Thin rods link the joints of a desktop arm, and each rod needs an end that holds it to a pin. One design must serve all six ends. The origin is on the pin's axis, in the face that looks toward the joint's bearing; x runs along the rod, z along the pin.

- Rod: 4 mm, its last 10 mm knurled, axis at z 4. Its end face must sit at x 6, as this sets the link's length.
- Pin: M4 screw. Either its lock nut (7 across flats) or a 7 mm cap head has to sit partly sunk in the side away from the bearing, and must bear at z 5.
- The ends are turned parallel on the rod at assembly, then locked.
- Force along the rod: up to 105 N, either way.

Quantity: 1,200 a year. Indoor use.

Pushing and pulling are taken differently. A push goes into the floor of the rod's seat at x 6, which also fixes the link's length without measuring. A pull is held by the clamp, whose cheeks close on the 10 mm of knurl in the 12 mm deep seat.

The clamp is a block 10 wide and 12 high, split by a 1 mm slit above the rod and closed by one M3 screw with a sunk nut. Until that is tight, the end can still turn on the rod.

The eye is 11.4 across and 8 thick, with a hexagonal pocket 3 deep for nut or head. The pin bears on 4 × 5 mm: 105 N / 20 mm² = 5.25 MPa.

It is printed solid in PETG on the clamp's mouth, so that the cheeks bend along their layers.

CAD program (build123d, mm):

```python
"""Rod end. The pin runs along Z from the face that lies toward the bearing, the rod along X."""

from build123d import *

PUSH = 0.2  # play round nuts
LEAD_IN = 0.4
M3_HOLE = 3.4
M4_HOLE = 4.3
M3_HEAD_ROOM = 6.2
NUT = {2: (4, 1.6, 2.2), 3: (5.5, 2.4, 4), 4: (7, 3.2, 5), 8: (13, 6.8, 9.2)}  # across flats, height, height with nylon ring
ROD_D = 4
SLIT = 1
EYE_D, EYE_L, EYE_POCKET = 11.4, 8, 3
ROD_Z, ROD_STOP = 4, 6  # the rod is pushed home, so that its turned length sets the link's
BLOCK_FROM, BLOCK_TO, BLOCK_W, BLOCK_H = 6.5, 18, 10, 12
BLOCK_SCREW, BLOCK_SINK = (12.8, 8), 1.6


def nut_section(size, turn=0):
    with BuildSketch(mode=Mode.PRIVATE) as section:
        RegularPolygon((NUT[size][0] + PUSH) / 2, 6, major_radius=False, rotation=turn)
    return section.sketch


def nut_pocket(size, depth, turn=0):
    """Room that keeps a nut from turning, from z = 0 down."""
    with BuildPart(mode=Mode.PRIVATE) as room:
        extrude(nut_section(size, turn), amount=-depth)
    return room.part


with BuildPart() as end:
    with BuildSketch():
        Circle(EYE_D / 2)
        Rectangle(BLOCK_FROM, BLOCK_W, align=(Align.MIN, Align.CENTER))
    extrude(amount=EYE_L)
    with BuildSketch(Plane.XZ) as block:
        Polygon((BLOCK_FROM - 1, 0), (BLOCK_TO, 0), (BLOCK_TO, BLOCK_H), (BLOCK_FROM + 1, BLOCK_H), (BLOCK_FROM - 1, EYE_L), align=None)
        fillet(block.vertices().group_by(Axis.Y)[-1], 2)
    extrude(amount=BLOCK_W / 2, both=True)
    with Locations(Plane.YZ * Pos(0, ROD_Z, BLOCK_TO)):  # seat of the 4 rod
        CounterSinkHole(ROD_D / 2, ROD_D / 2 + LEAD_IN, BLOCK_TO - ROD_STOP, 90)
    with Locations((ROD_STOP, 0, ROD_Z)):
        Box(BLOCK_TO, SLIT, BLOCK_H, align=(Align.MIN, Align.CENTER, Align.MIN), mode=Mode.SUBTRACT)
    with Locations((0, 0, EYE_L)):  # takes an M4 nut or a cap screw's head
        Hole(M4_HOLE / 2)
        add(nut_pocket(4, EYE_POCKET), mode=Mode.SUBTRACT)
    with Locations(Plane.XZ * Pos(*BLOCK_SCREW, BLOCK_W / 2)):
        CounterBoreHole(M3_HOLE / 2, M3_HEAD_ROOM / 2 - PUSH, BLOCK_SINK)
    with Locations(Plane.XZ * Pos(*BLOCK_SCREW, BLOCK_SINK - BLOCK_W / 2)):
        add(nut_pocket(3, BLOCK_SINK), mode=Mode.SUBTRACT)

result = end.part
```
